- What it does: forms half of a closed handrail loop round a standing bay in a suspended work carrier. Two halves make a loop; there is one loop at knee height and one at the top.
- Datum: the bay's cross line, where the halves meet.
- Posts: round aluminium tube, 32 mm, at 348 mm either side of the bay's middle and 297.5 mm from the datum.
- Floor below: 740 mm wide, reaching 402 mm from the datum, corners rounded to 86 mm. The rail stays inside this outline but gives the riders as much room as it can.
- Load: a rider's push of 400 N anywhere.
- Gripped by hand, outdoors.
- 24 yearly.

Riders lean on this and hold it, so it should be round and free of corners. I draw-bend 6061 tube, 32 x 3 mm, the same outside as the posts, in the softer T4 temper, and have it aged to T6 afterwards. Two 90 degree bends in one plane make a U, and two equal U's close the loop, so one bending set-up does every rail.

The centreline radius is 64 mm, twice the tube's diameter, which bends over a mandrel without wrinkling and keeps the rail inside the floor's rounded corners. The U is 696 mm wide and 380.5 mm deep on its centreline.

On the long cross run, 400 x 696 / 4 / 1,815 = 38 MPa. The butt weld between halves lies midway between two posts, where a side push bends the rail most: 33 MPa, half of what I allow at a weld. A 5 mm hole vents the tube.

The model, in build123d:

```python
"""Bay rail."""

from build123d import *

PIPE = 32
PIPE_WALL = 3
PIPE_BEND = 64
VENT = 5
VENT_AT = 60
BAY_X = 348
BAY_YS = (-253, 508)
BAY_HALF = (BAY_YS[1] - BAY_YS[0]) / 2
BAY_RAIL = [(-BAY_X, 0, 0), (-BAY_X, BAY_HALF, 0), (BAY_X, BAY_HALF, 0), (BAY_X, 0, 0)]


def rod(d, start, way, length, mode=Mode.ADD):
    """A cylinder from a point along a direction, in the part being built."""
    add(Solid.make_cylinder(d / 2, length, Plane(start, z_dir=way)), mode=mode)


def hole(d, start, way, depth):
    rod(d, start, way, depth, Mode.SUBTRACT)


def pipe_vent(route):
    """Where a bent tube's vent leaves its axis, and which way."""
    a, b, c = (Vector(p) for p in route[:3])
    return a + (b - a).normalized() * VENT_AT, (b - a).cross(c - b).normalized()


route = BAY_RAIL
radius = PIPE_BEND

with BuildPart() as pipe:
    with BuildLine() as path:
        FilletPolyline(*route, radius=radius)
    with BuildSketch(Plane(route[0], z_dir=Vector(route[1]) - Vector(route[0]))):
        Circle(PIPE / 2)
        Circle(PIPE / 2 - PIPE_WALL, mode=Mode.SUBTRACT)
    sweep(path=path.wire())
    hole(VENT, *pipe_vent(route), PIPE)

result = pipe.part
```
